The liner forms the sides and rear of a biosafety cabinet's work chamber. Return air passes through and under it, then rises between liner and casing.

Datum: stand top, cabinet rear, centre line. Inside faces: 490 mm either side, and 95 mm forward. It stands on a stainless sump floor 18 to 24 mm up and carries the filter deck at 763 mm. The front plane starts 695 mm forward, leaning back 7°; casing folds 1.2 mm thick end 490 mm from centre.

Tray ledges, 25 mm wide and 20 mm deep, lie at 75 mm; the tray's rim reaches 87 mm. Fittings:
- right: two 40 mm sockets, 355 and 453 mm forward, 243 mm up, each with four M3 screws on a 38 mm square
- left: two 20 mm taps, 322 and 418 mm forward, 230 mm up
- rear: lampholders 453.5 mm either side, 660 mm up, each with M3 screws 30 mm above and below its 7.4 mm lead bush
- casing folds: four 4 mm rivets, 502.5 mm either side, 680 and 750 mm up the slope from the stand top

Load: 305 N from the tray and about 270 N from the deck. Wiped with 70% ethanol, irradiated with ultraviolet. 1,000 a year.

The chamber is wiped with ethanol and irradiated, so the liner is one sheet of 1.2 mm 304, laser cut and folded, with no seam inside. The two rear corners have an 8 mm inside radius, which a cloth can follow.

It stands on four legs. The rear wall stops at ledge height, and each side is cut away for 455 mm, about 30 mm above the sump. Air from under the tray reaches the ducts there, and spills in the ducts drain back and can be wiped up. Each rear leg is 58 mm wide. Even if the two rear legs bore the whole load and the liner's own 140 N, each would see only 358 / (58 x 1.2) = 5.1 MPa. Bending counts for more: the tray may bear on the inner edges of its ledges, 25 mm from the wall, which gives 153 x 25 = 3,800 N mm a side. If the rear leg and the 66 mm front leg took all of that, they would see 6 x 3,800 / (124 x 1.2²) = 128 MPa. The sum of 133 MPa stays below the 210 MPa or so at which 304 yields.

Chamber air leaves through 79 slots in the rear and 33 in each side, all 5 x 16 mm. They start 28 mm above the tray's rim, so liquid held by the tray cannot reach them.

The front edges fold outward 25 mm behind the casing's folds, giving a lap to rivet and seal.

CAD program (CadQuery, mm):

```python
"""Liner.

The origin is on the centre line, on the inside face of the rear wall at ledge height:
95 mm forward of the cabinet's rear and 75 mm above the stand top. x points right, y to the rear, z up.
"""

from math import cos, radians, tan
import cadquery as cq

THIN = 1.2
THICK = 2
CLINCH = {3: 4.2, 4: 5.4, 5: 6.4, 6: 8.7}  # holes for self-clinching nuts
WIDTH, DEPTH, HEIGHT, BASE, SLOPE = 1100, 695, 1405, 630, 7
HALF = WIDTH / 2
LEAN = tan(radians(SLOPE))
WALL = 60
RIVET_HOLE = 4.1
TAP_HOLE, TAP_Y, TAP_Z = 20, (-322, -418), 860  # for gas and water taps
INSIDE, REAR, COVE = HALF - WALL, -95, 8
LEDGE_Z = 705
DECK_Z = 1395
SUMP_LOW = 17
SUMP_FALL = 6
LINER_FLANGE, LINER_FLANGE_L, LINER_LEG, LINER_ARCH = 25, 680, 60, 455
LEDGE_H = 20
SLOT_PITCH, SLOT_W, SLOT_H, SLOT_Z, REAR_SLOTS, SIDE_SLOTS, SIDE_SLOT_Y = 11, 5, 16, 753, 79, 33, -375
SOCKET_Y = (-355, -453)
SOCKET_Z = 873
SOCKET_HOLE = 41
SOCKET_PITCH = 38
UV_LENGTH = 895
UV_Z = 1290
UV_SCREW = 30
UV_LEAD = 8
SILL = 88

SUMP_FRONT = (SUMP_LOW + SUMP_FALL) * LEAN + THIN / cos(radians(SLOPE)) - DEPTH

x, slots, bend = INSIDE + THIN, SLOT_Z - LEDGE_Z, INSIDE - COVE
front = cq.Plane(origin=(0, -DEPTH - REAR, BASE - LEDGE_Z), xDir=(1, 0, 0), normal=(0, -1, LEAN))
floor = cq.Plane(  # underside of the sump
    origin=(0, -2 * THIN - REAR, BASE + SUMP_LOW - LEDGE_Z),
    xDir=(1, 0, 0),
    normal=(0, -SUMP_FALL / (SUMP_FRONT + 2 * THIN), 1),
)

# rear and side walls, folded from one strip
part = (
    cq.Workplane("XY", origin=(0, 0, BASE - LEDGE_Z))
    .moveTo(x, -DEPTH)
    .lineTo(x, -COVE)
    .tangentArcPoint((bend, THIN), relative=False)
    .lineTo(-bend, THIN)
    .tangentArcPoint((-x, -COVE), relative=False)
    .lineTo(-x, -DEPTH)
    .lineTo(-INSIDE, -DEPTH)
    .lineTo(-INSIDE, -COVE)
    .tangentArcPoint((-bend, 0), relative=False)
    .lineTo(bend, 0)
    .tangentArcPoint((INSIDE, -COVE), relative=False)
    .lineTo(INSIDE, -DEPTH)
    .close()
    .extrude(DECK_Z - THICK - BASE)
)
part = part.cut(cq.Workplane(front).workplane(offset=-4 * THIN).rect(2 * WIDTH, 4 * HEIGHT).extrude(WIDTH))
part = part.cut(cq.Workplane(floor).workplane(offset=THIN).rect(2 * WIDTH, 4 * HEIGHT).extrude(-HEIGHT))

# flanges behind those of the casing
flange = (
    cq.Workplane(cq.Plane(origin=front.toWorldCoords((0, SILL, -THIN)), xDir=(1, 0, 0), normal=front.yDir))
    .moveTo(INSIDE + LINER_FLANGE, 0)
    .lineTo(INSIDE + 2 * THIN, 0)
    .tangentArcPoint((INSIDE, 2 * THIN), relative=False)
    .lineTo(INSIDE, 5 * THIN)
    .lineTo(x, 5 * THIN)
    .lineTo(x, 2 * THIN)
    .tangentArcPoint((INSIDE + 2 * THIN, THIN), relative=False)
    .lineTo(INSIDE + LINER_FLANGE, THIN)
    .close()
    .extrude(LINER_FLANGE_L)
)
part = part.union(flange).union(flange.mirror("YZ"))

# it stands on four legs, so that all ducts drain and can be wiped
part = part.cut(
    cq.Workplane("XY").box(WIDTH, 2 * (COVE + 2), HEIGHT, centered=(True, True, False)).translate((0, 0, -HEIGHT))
)
part = part.cut(
    cq.Workplane("XY")
    .box(WIDTH, LINER_ARCH, HEIGHT, centered=(True, True, False))
    .translate((0, -LINER_LEG - COVE - LINER_ARCH / 2, -LEDGE_H - 3 - HEIGHT))
)

# return air
part = part.cut(
    cq.Workplane("XZ", origin=(0, COVE, slots))
    .rarray(SLOT_PITCH, 1, REAR_SLOTS, 1)
    .slot2D(SLOT_H, SLOT_W, 90)
    .extrude(2 * COVE)
)
part = part.cut(
    cq.Workplane("YZ", origin=(-HALF, SIDE_SLOT_Y - REAR, slots))
    .rarray(SLOT_PITCH, 1, SIDE_SLOTS, 1)
    .slot2D(SLOT_H, SLOT_W, 90)
    .extrude(WIDTH)
)

# sockets in the right wall
for y in SOCKET_Y:
    socket = cq.Workplane("YZ", origin=(INSIDE - COVE, y - REAR, SOCKET_Z - LEDGE_Z))
    part = part.cut(socket.circle(SOCKET_HOLE / 2).extrude(2 * COVE))
    part = part.cut(
        socket.rarray(SOCKET_PITCH, SOCKET_PITCH, 2, 2).circle(CLINCH[3] / 2).extrude(2 * COVE)
    )

# holders of the UV lamp on the rear wall
holders = cq.Workplane("XZ", origin=(0, COVE, UV_Z - LEDGE_Z))
part = part.cut(holders.rarray(UV_LENGTH + 12, 1, 2, 1).circle(UV_LEAD / 2).extrude(2 * COVE))
part = part.cut(
    holders.rarray(UV_LENGTH + 12, 2 * UV_SCREW, 2, 2).circle(CLINCH[3] / 2).extrude(2 * COVE)
)

# taps in the left wall
part = part.cut(
    cq.Workplane("YZ", origin=(-INSIDE - COVE, -REAR, TAP_Z - LEDGE_Z))
    .pushPoints([(y, 0) for y in TAP_Y])
    .circle(TAP_HOLE / 2)
    .extrude(2 * COVE)
)

# rivets in the flanges
part = part.cut(
    cq.Workplane(front)
    .center(0, 715)
    .rarray(2 * INSIDE + LINER_FLANGE, 70, 2, 2)
    .circle(RIVET_HOLE / 2)
    .extrude(-4)
)

result = part
```
